A 1.3 t robot is to stand on the steel deck of a drill rig. The deck can be welded but not drilled. Design what joins the robot's base to it.

- Datum: the robot's turning axis, on the flat sole of its base.
- The sole is a ring with four feet, from a radius of 343 mm out to 475 mm.
- Eight M24 bolts come down through the feet: two in each, 428 mm out along the foot's middle line and 42 mm either side of it. The feet stand at 45, 135, 225 and 315 degrees. The bolts reach 24 mm below the sole.
- Drain holes in the base, at a radius of 290 mm, must stay open below.
- Loads: 25 kN m of tilting, and 30 kN m of twist in a crash.
- The deck offers a 1.2 m square.
- 1,500 a year, outdoors.

The deck can't be drilled, so the threads must be in a piece that is welded down. That is a flat ring of mild steel, which welds readily. It is plasma-cut, grooved underneath, tapped in a jig so that the eight threads match the base, and painted.

The thickness of 25.4 mm comes from the bolts: all 24 mm that reaches below the sole is in thread, one bolt diameter. Tilting pulls the most loaded bolt with about 4 × 25/(8 × 0.86) = 14.5 kN, or 41 MPa on an M24's 353 mm².

The outside is 1,020 mm, which leaves 35 mm beyond the feet for the weld and stays inside the square. The 660 mm hole ends 13 mm inside the sole's ring, so the base bears fully while its drain holes stay open. The water then lands inside the ring. The ring lies flat on the deck, so gaps in the weld alone would only let it seep underneath. Four grooves, 20 mm wide and 8 mm deep, are therefore milled across the underside from the hole to the rim, midway between the feet, and the water runs out through them. The weld must stop either side of each.

The model, in OpenSCAD:

```openscad
// Mounting plate. z = 0 is its underside, on the deck; the base's sole, the brief's datum, bears on its top at z = 25.4.

$fn = 96;
eps = 0.5;

SLAB = 25.4;
RIM = 1020;
BORE = 660;

FEET = [45, 135, 225, 315];
ANCHOR_RADIUS = 428;
ANCHOR_OFFSET = 42;
ANCHOR_THREAD = 24;  // M24, tapped right through

GROOVE_WIDTH = 20;  // drains across the underside, midway between the feet; the weld stops either side of each
GROOVE_DEPTH = 8;

module blank() {
    linear_extrude(SLAB)
        difference() {
            circle(d = RIM, $fn = 384);
            circle(d = BORE, $fn = 384);
        }
}

module anchor_threads() {
    for (a = FEET, y = [-ANCHOR_OFFSET, ANCHOR_OFFSET])
        rotate([0, 0, a])
            translate([ANCHOR_RADIUS, y, -eps])
                cylinder(d = ANCHOR_THREAD, h = SLAB + 2 * eps);
}

module grooves() {
    for (a = [0, 90, 180, 270])
        rotate([0, 0, a])
            translate([420, 0, 0])  // the middle of the ring; each cut runs out 10 past the hole and the rim
                cube([200, GROOVE_WIDTH, 2 * GROOVE_DEPTH], center = true);
}

module mounting_plate() {
    difference() {
        blank();
        anchor_threads();
        grooves();
    }
}

mounting_plate();
```
